This fitting joins a robot's upper arm tube to its shoulder gear and turns with both on a fixed shaft. Datum: shaft axis and the arm's middle plane; the gear is on the plus side.

- Shaft: 17 mm, with a 40 × 12 mm ball bearing from -8.7 to +3.3 mm. A spacer 22 mm across leads from it to the gear's own bearing.
- Gear: flat 64 mm hub face at +15 mm, four M5 screws and two 5 mm dowels on a 49 mm circle.
- A crank swings past at -17 mm.
- Tube: 25 mm deep in the arm's plane, 30 mm wide, 2 mm wall, starting 45 mm from the axis. It is bonded, and secured by M5 screws through its upper and lower walls 12 and 38 mm from its end.
- Peak torque 110 Nm from the gear into the tube; 45 Nm sideways and 50 Nm of twist when the arm is knocked.
- Outdoors; one a year.

Gear torque has to pass from a round flange into a rectangular tube, and one milled piece of 6061 does that without a joint between.

The boss is 58 mm across and 30 mm wide, which leaves 2 mm to the passing crank. With M5 threads on the 49 mm circle, that diameter leaves 2 mm of wall outside each thread, the same as between thread and bearing seat. The 40 mm seat is bored 23.7 mm deep from the gear side, down to a lip with a 34 mm opening. Seat, threads and dowel holes are all cut from that side.

A neck of the tube's own section, with 12 mm blends, leads to a plug of 20.7 × 25.7 mm. It is 0.3 mm smaller than the tube's inside, for the bond. It is 50 mm long, to take both screws. At 110 Nm it sees about 75 MPa at the screw holes, well within 6061-T6. The outside is powder coated, with the plug, the gear's face, the seat and the holes masked: the bond and the screwed joint need bare metal.

The part in FreeCAD (millimetres):

```python
"""Arm root."""

import math
import FreeCAD as App
import Part
from FreeCAD import Vector

B6203 = (17, 40, 12, 24.4)
SHOULDER_LIP_D = 34
NEAR_U = 45
ARM_GEAR_PCD = 49
DOWEL_D = 5
DOWEL_HOLE_L = 9
SHAFT_GAP = 10
WAVE_GAP = 0.7
ROOT_R = 29
CRANK_T = 15
UPPER_TUBE = (25, 30)
TUBE_WALL = 2
PLUG_PLAY = 0.3
ROOT_SEAM = 45
ROOT_PLUG = 50
ROOT_SCREW_AT = (12, 38)
PITCH = {3: 0.5, 4: 0.7, 5: 0.8, 6: 1, 8: 1.25, 10: 1.5}  # ISO coarse threads
LEAD_IN = 0.4
ROOT_THREAD_L = 15

DOWN = Vector(0, 0, -1)


def polar(r, angle):
    return Vector(r * math.cos(math.radians(angle)), r * math.sin(math.radians(angle)), 0)


def circle_of(d, count, start=0):
    return [polar(d / 2, start + 360 * k / count) for k in range(count)]


def blind_thread(size, depth, at):
    thread = Part.makeCylinder(size / 2, depth, at, DOWN)
    core = Part.makeCylinder((size - PITCH[size]) / 2, depth + 3 * PITCH[size], at, DOWN)
    return thread.fuse(core)


def seat(d, depth, at):
    """A fitted bore with its lead-in."""
    bore = Part.makeCylinder(d / 2, depth, at, DOWN)
    lead_in = Part.makeCone(d / 2 + LEAD_IN, d / 2 - LEAD_IN, 2 * LEAD_IN, at, DOWN)
    return bore.fuse(lead_in)


ROOT_U = UPPER_TUBE[1] / 2
CRANK_U = -ROOT_U - 2 - CRANK_T
THIN_GAP = SHAFT_GAP - WAVE_GAP  # a wave washer on the shaft, beyond the gear, takes up the stack's tolerances
GEAR_BEARING_AT = NEAR_U - ROOT_U - SHAFT_GAP - B6203[2]
CRANK_BEARING_U = CRANK_U - GEAR_BEARING_AT + THIN_GAP
ROOT_BEARING_U = CRANK_BEARING_U + B6203[2] + SHAFT_GAP


def plug_size(tube):
    return [size - 2 * TUBE_WALL - PLUG_PLAY for size in tube]


def plug(seam, length, tube, screws):
    """The end of a fitting that goes into a tube, with its lead-in and its cross threads."""
    w, h = plug_size(tube)
    corners = [(-w / 2, -h / 2), (w / 2, -h / 2), (w / 2, h / 2), (-w / 2, h / 2), (-w / 2, -h / 2)]
    profile = Part.makePolygon([Vector(seam, y, z) for y, z in corners])
    end = Part.Face(profile).extrude(Vector(length, 0, 0))
    end = end.makeChamfer(0.8, [e for e in end.Edges if abs(e.CenterOfMass.x - seam - length) < 1e-4])
    for x in screws:
        at = Vector(seam + math.copysign(x, length), -tube[0] / 2, 0)
        end = end.cut(Part.makeCylinder(5 / 2, tube[0], at, Vector(0, 1, 0)))
    return end


def root_outline():
    """A disc that runs into the tube's width with a fillet on each side."""
    r = 12
    side = UPPER_TUBE[0] / 2
    centre = Vector(math.sqrt((ROOT_R + r) ** 2 - (side + r) ** 2), side + r, 0)
    on_disc = centre * (ROOT_R / (ROOT_R + r))
    on_side = Vector(centre.x, side, 0)
    middle = centre + ((on_disc + on_side) * 0.5 - centre).normalize() * r
    corner = Vector(ROOT_SEAM, side, 0)

    def across(p):
        return Vector(p.x, -p.y, 0)

    return Part.Wire([
        Part.LineSegment(corner, on_side).toShape(),
        Part.Arc(on_side, middle, on_disc).toShape(),
        Part.Arc(on_disc, Vector(-ROOT_R, 0, 0), across(on_disc)).toShape(),
        Part.Arc(across(on_disc), across(middle), across(on_side)).toShape(),
        Part.LineSegment(across(on_side), across(corner)).toShape(),
        Part.LineSegment(across(corner), corner).toShape(),
    ])


root = Part.Face(root_outline()).extrude(Vector(0, 0, 2 * ROOT_U))
root.translate(Vector(0, 0, -ROOT_U))
root = root.fuse(plug(ROOT_SEAM, ROOT_PLUG, UPPER_TUBE, ROOT_SCREW_AT)).removeSplitter()

top = Vector(0, 0, ROOT_U)
root = root.cut(Part.makeCylinder(SHOULDER_LIP_D / 2, 2 * ROOT_U, top, DOWN))
root = root.cut(seat(B6203[1], ROOT_U - ROOT_BEARING_U, top))
for p in circle_of(ARM_GEAR_PCD, 4, 45):
    root = root.cut(blind_thread(5, ROOT_THREAD_L, top + p))
for p in circle_of(ARM_GEAR_PCD, 2, 90):
    root = root.cut(Part.makeCylinder(DOWEL_D / 2 - 0.01, DOWEL_HOLE_L, top + p, DOWN))

result = root
Part.show(result)
```
